Three spacers hold the fixed plate of an electromagnetic brake away from its magnet body, each clamped by an M3 screw on a 71 mm circle. Between the two faces lie a 4.8 mm steel armature, a 4 mm friction disc and an air gap that must be 0.12 mm within 0.02 mm; the armature slides along the spacers in 6.1 mm reamed holes and passes them its half of the braking torque, about 6 N·m; the plate, which nothing else holds, passes them the other half. The place is dry but dusty from the lining, and with three per motor the need is 9,000 a year.

The length decides the brake's air gap: 0.12 + 4.8 + 4 = 8.92 mm. Turning alone will not keep the gap within 0.02 mm, so the spacers are turned from bar, parted off slightly long and ground in sets. The plate then also sits parallel to the body.

They double as guides. At 6 mm across they leave the armature 0.1 mm of play in its holes. With the plate's half added to the armature's, each takes 12 N·m / (3 × 0.0355 m) = 113 N sideways at the body, which is still little for a wall of 1.4 mm round the 3.2 mm screw bore.

Stainless 303 turns easily and does not rust, so the armature keeps sliding. It is also practically non-magnetic and does not lead the magnet's flux past the air gap. A 0.3 mm chamfer on both outer edges helps the armature over the ends.

The model, in build123d:

```python
"""Brake spacer."""

from build123d import *

SPACER_D = 6
SPACER_BORE = 3.2
AIR_GAP = 0.12  # set within 0.02 by the ground spacers; the disc is worn out at 0.22
ARMATURE_T = 4.8
DISC_T = 4
SPACER_L = round(AIR_GAP + ARMATURE_T + DISC_T, 2)
bore = SPACER_BORE
outside = SPACER_D
length = SPACER_L
bore_lead = 0
outside_lead = 0.3

with BuildPart() as part:
    with BuildSketch():
        Circle(outside / 2)
        Circle(bore / 2, mode=Mode.SUBTRACT)
    extrude(amount=length)
    for diameter, lead in ((bore, bore_lead), (outside, outside_lead)):
        if lead:
            chamfer([e for e in part.edges().filter_by(GeomType.CIRCLE) if abs(2 * e.radius - diameter) < 0.001], lead)

result = part.part
```
